We need the piece that joins a track idler's fork to its push bar. The datum is the bar's axis at its rear end.

- The bar is solid, 50 mm wide and 30 high, and its end butts square on your part.
- Two fork cheeks, 6 mm thick, stand on either side with their inner faces 86 mm apart. Their ends run from 17 mm below the axis to 39 above it, and finish level with the bar's end.
- The idler is 220 mm across and 22 wide. Its axle lies 119 mm behind the datum and 36 below it. It must turn freely.
- The track's guide lugs pass 48 mm above the axis.

At worst the track pulls the idler toward the bar with 6 kN. Mud and water get everywhere. We build 600 a year.

The pull enters at the cheeks and leaves through the narrower bar, so this is a short, wide beam. A plain rectangle does it: 86 mm to fit between the cheeks and 56 mm high to weld along their full ends.

Thickness is squeezed from both sides. The idler's rim comes within 10.6 mm of the bar's end plane at the plate's lower edge. I take 8 mm, which leaves 2.6 mm of running clearance; 10 mm would leave little more than half a millimetre.

Each side carries 3 kN over the 18 mm from cheek to bar: 54 N·m on 56 × 8²/6 = 597 mm³, or 90 MPa. The axle sits 47 mm below the plate's mid-height, which adds 141 N·m of twist a side, another 129 MPa in shear. Together that is about 240 MPa, too much for mild steel, so I choose S355. It is laser-cut flat, with no holes or bends, welded in and painted with the fork.

The model, in build123d:

```python
"""Crosshead.

The origin is the middle of its rear face, 8 mm behind the bar's end and 11 mm above the bar's axis; z runs forward, to the bar.
"""

from build123d import *

CUT = Mode.SUBTRACT
PLATE_T, FRAME_IN = 6, 50
FORK_PLAY = 1  # between each cheek and the track frame's plate outside it
CHEEK_IN = FRAME_IN - FORK_PLAY - PLATE_T
CROSSHEAD_T = 8
CROSSHEAD_Z = (221, 277)  # lower and upper edge above the ground; the bar's axis is at 238


def holes(points, d, plane=Plane.XY, depth=None):
    """Holes square to plane: right through, or so deep under it."""
    with BuildSketch(plane) as sketch:
        with Locations(*points):
            Circle(d / 2)
    extrude(sketch.sketch, -(depth or 2000), both=not depth, mode=CUT)


w = 2 * CHEEK_IN
h = CROSSHEAD_Z[1] - CROSSHEAD_Z[0]
t = CROSSHEAD_T
r = 0
bores = ()
d = 0

with BuildPart() as part:
    with BuildSketch():
        RectangleRounded(w, h, r) if r else Rectangle(w, h)
    extrude(amount=t)
    if bores:
        holes(bores, d)

result = part.part
```
